The swivelling drive unit of a tow vehicle hangs from one level plate. Datum: the swivel axis; x is positive toward the tail.

- Cross plates meet it at x = −219 and +201, side walls at ±178.65. The walls have 10 mm blind holes, 2 deep, at x = −194 and +176.
- The drive unit's kingpin has a 50 mm pilot and six M6 holes on a 76 mm circle.
- Swing stops, M8, at x = 13, y = ±114.
- Cover supports, 4.76 thick, stand on top at y = ±101, x = −64 and +136. Brackets of the same thickness sit below at x = −168 and +149, y = ±157. Their tabs at these places are 14 wide, along the vehicle on the supports and across it on the brackets.
- Four cable saddles, each with two M4 screws 32 apart across the vehicle: at x = −202, y = −80 and 83; at x = 136, y = ±30. Cables leave over the top of the kingpin.
- Loads: 960 N upward, and a 615 N pull at floor level, 153.5 mm below.
- Indoor; 200 a year.

Lift and pull together decide the thickness. The pull tilts the drive unit with 615 × 0.1535 = 94 N m. Counting only the two cross plates as supports, the front one takes about 680 N, and the moment at the kingpin is 150 N m. In 6.35 mm S235, across the centre hole and its countersinks, that gives about 80 MPa. In 3 mm sheet it would be near 350 MPa, beyond yield.

The plate is laser cut, 420 × 357 mm, and welded in. Tabs 1.8 mm long enter the walls' blind holes.

The centre hole is 50.3 mm, so its pilot places the drive unit. The kingpin's six screws are countersunk, to keep the top clear for cables. Slots with 0.3 mm of play locate the cover supports and brackets for welding. The saddles' M4 holes are tapped in the plate. Four openings of 70 × 50 mm lie toward the corners.

CAD program (CadQuery, mm):

```python
"""Bridge."""

import math
import cadquery as cq

SHEET = 3.04
STRIP = 4.76
PLATE = 6.35
HEAVY = 9.53
EDGE_BREAK, FINGER_D = 0.3, 12  # plates that a hand meets, and that are too long for the tumbler, are brushed at the bench
CLEAR = {3: 3.4, 4: 4.5, 5: 5.5, 6: 6.6, 8: 9}
SINK = {3: 6.72, 4: 8.96, 5: 11.2, 6: 13.44, 8: 17.92}  # ISO 10642 heads


def both(x, y):
    """A place and its twin across the centre line, left side first."""
    return [(x, -y), (x, y)]


def four(x, y, dx, dy):
    return [(x + i * dx / 2, y + j * dy / 2) for i in (-1, 1) for j in (-1, 1)]


def about(at, holes):
    return [(at[0] + x, at[1] + y) for x, y in holes]


def ring(diameter, count, start=0):
    turns = [math.radians(start + 360 * k / count) for k in range(count)]
    return [(diameter / 2 * math.cos(a), diameter / 2 * math.sin(a)) for a in turns]


HALF = 185
INNER = HALF - PLATE
AXLE_X = 874
PIN_BULK_X = 652
DRIVE_BULK_X = 1075
GUSSET_XS = (706, 1023)
BEARER_X = 910
BEARER_Y = 101
LEFT_LANE, RIGHT_LANE, MOTOR_LANE, SADDLE_XS = -80, 83, 30, (672, 1010)  # the cables' ways over the bridge
SADDLES = [(SADDLE_XS[0], LEFT_LANE), (SADDLE_XS[0], RIGHT_LANE), *both(SADDLE_XS[1], MOTOR_LANE)]
SADDLE_HOLES = both(0, 16)
SADDLE_SCREWS = [(x, y + dy) for x, y in SADDLES for _, dy in SADDLE_HOLES]
WALL_TAB_W, WALL_TAB_L = {SHEET: 4.9, PLATE: 7.4, HEAVY: 6.9}, {SHEET: 2.8, PLATE: 1.8, HEAVY: 1.5}
TAB_W, TAB_PLAY = 14, 0.3  # tabs of the cover supports and brackets, and their play in the laser-cut slots
BRIDGE_TABS = (680, 1050)
BEARER_TABS = (-100, 100)
GUSSET_TAB = 22
SWING = 90
KING_PILOT = 50
KING_SCREWS = ring(76, 6, 30)
STOP_R, STOP_HEAD = 115, 13
STOP_ANGLE = math.radians(SWING) + 2 * math.asin(STOP_HEAD / 2 / STOP_R)
SWING_STOPS = both(-STOP_R * math.cos(STOP_ANGLE), STOP_R * math.sin(STOP_ANGLE))


def mirrored(half):
    """The corners of one side, then their twins across the centre line."""
    return half + [(x, -y) for x, y in reversed(half)]


windows = (
    cq.Workplane("XY")
    .pushPoints(four(0, 0, 190, 274))
    .rect(70, 50)
    .extrude(PLATE)
    .edges("|Z")
    .fillet(15)
)

# carries the kingpin over the drive bay
bridge = (
    cq.Workplane("XY")
    .polyline(mirrored([(PIN_BULK_X + SHEET - AXLE_X, INNER), (DRIVE_BULK_X - AXLE_X, INNER)]))
    .close()
    .extrude(PLATE)
    .pushPoints([p for x in BRIDGE_TABS for p in both(x - AXLE_X, INNER)])
    .rect(WALL_TAB_W[PLATE], 2 * WALL_TAB_L[PLATE])
    .extrude(PLATE)
    .cut(windows)
)

bridge = (
    bridge.faces(">Z")
    .workplane(origin=(0, 0, 0))
    .hole(KING_PILOT + 2 * 0.15)
    .pushPoints([p for x in BEARER_TABS for p in both(BEARER_X + x - AXLE_X, BEARER_Y)])
    .rect(TAB_W + TAB_PLAY, STRIP + TAB_PLAY)
    .cutThruAll()
    .pushPoints([p for x in GUSSET_XS for p in both(x - AXLE_X, INNER - GUSSET_TAB)])
    .rect(STRIP + TAB_PLAY, TAB_W + TAB_PLAY)
    .cutThruAll()
    .pushPoints(KING_SCREWS)
    .cskHole(CLEAR[6], SINK[6], 90)
    .pushPoints(SWING_STOPS)
    .hole(CLEAR[8])
    .pushPoints(about((-AXLE_X, 0), SADDLE_SCREWS))
    .hole(4)
)

# both faces: the outline, the windows and the holes that a finger enters
result = (
    bridge.faces("|Z")
    .edges()
    .filter(lambda e: e.geomType() == "LINE" or 2 * e.radius() > FINGER_D)
    .chamfer(EDGE_BREAK)
)
```
